The plastic cover over an X-ray tube is screwed to an aluminium cradle inside it, with a gap between them that the screws must not pull shut.

- The cradle's face is upright; the cover's inner wall leans 3° from it.
- An M5 screw stands square to the cover's wall and runs into the cradle. Along its axis the gap is 30.3 mm.
- The part takes the screw's clamping force of about 1 kN. A steel sleeve in the cover's hole, 6.3 mm outside, passes this force through the plastic.
- It must bear evenly on both faces.
- Dry and out of sight, next to a tube housing that gets warm.
- Four per stand, which makes 1,200 a year.

A sleeve round the screw fills the gap, and the screw holds it once it is tight. It is sawn from 12 mm bar of 6061 with a 5.5 mm bore drilled in it, which passes the M5 with a quarter of a millimetre all round. The ring has an area of 89 mm², and 1 kN presses it to only 11 MPa. Its weak spot is the rim of the bore, where the steel sleeve bears. Tube with a 3 mm wall would save the drilling, but the steel sleeve would overlap the rim of its 6 mm bore by only 0.15 mm. On those 2.9 mm² 1 kN makes 345 MPa, and 6061-T6 yields at about 275: the steel sleeve would bed in until the plastic round it shared the load, and the plastic would then creep and the screw slacken. With the 5.5 mm bore the overlap is 0.4 mm, and the pressure 135 MPa. The rim gets no chamfer, which would eat into that overlap. Metal also won't creep in the warmth as a plastic sleeve would.

The screw is square to the leaning cover, so the end under the cover is cut square. The cradle's face is 3° off square to the screw, so the other end is mitred by 3°. Cut square at both ends, the sleeve would touch the cradle on one edge and tip. It would also tip with its mitre turned the wrong way, and no hand reaches it under the cover, which is closed all round. So before the cover goes on, the sleeve is glued to the cradle with a dab of adhesive round the outside of its foot, the mitre flat on the face and a spare M5 screw through the bore to centre it. The length on the axis is 30.3 mm. Once the bar is drilled, two saw cuts and a tumble finish it.

The part in CadQuery (millimetres):

```python
"""Cover spacer."""

from math import hypot, radians, tan
import cadquery as cq

WALL = 3
DRAFT = 3
C_HALF = 170
CRADLE_X = 124.5
CRADLE_THICK = 20
TUBE_COVER_RIM = 938
SPACER_AT, SPACER_D, SPACER_WALL = (160, 895), 12, 3.25  # leaves a bore of 5.5, whose rim carries the steel sleeve of 6.3
LEAN = tan(radians(DRAFT))
SPACER_X = C_HALF - (TUBE_COVER_RIM - SPACER_AT[1]) * LEAN
SPACER_LENGTH = (SPACER_X - CRADLE_X - CRADLE_THICK / 2) * hypot(1, LEAN) - WALL
length = SPACER_LENGTH

spacer = (
    cq.Workplane("XY")
    .circle(SPACER_D / 2)
    .circle(SPACER_D / 2 - SPACER_WALL)
    .extrude(-length - 2)
)

# this foot is glued to the cradle, round its outside
foot = cq.Plane(origin=(0, 0, -length), xDir=(1, 0, -LEAN), normal=(LEAN, 0, 1))
below = cq.Workplane(foot).rect(2 * SPACER_D, 2 * SPACER_D).extrude(-SPACER_D)

result = spacer.cut(below)
```
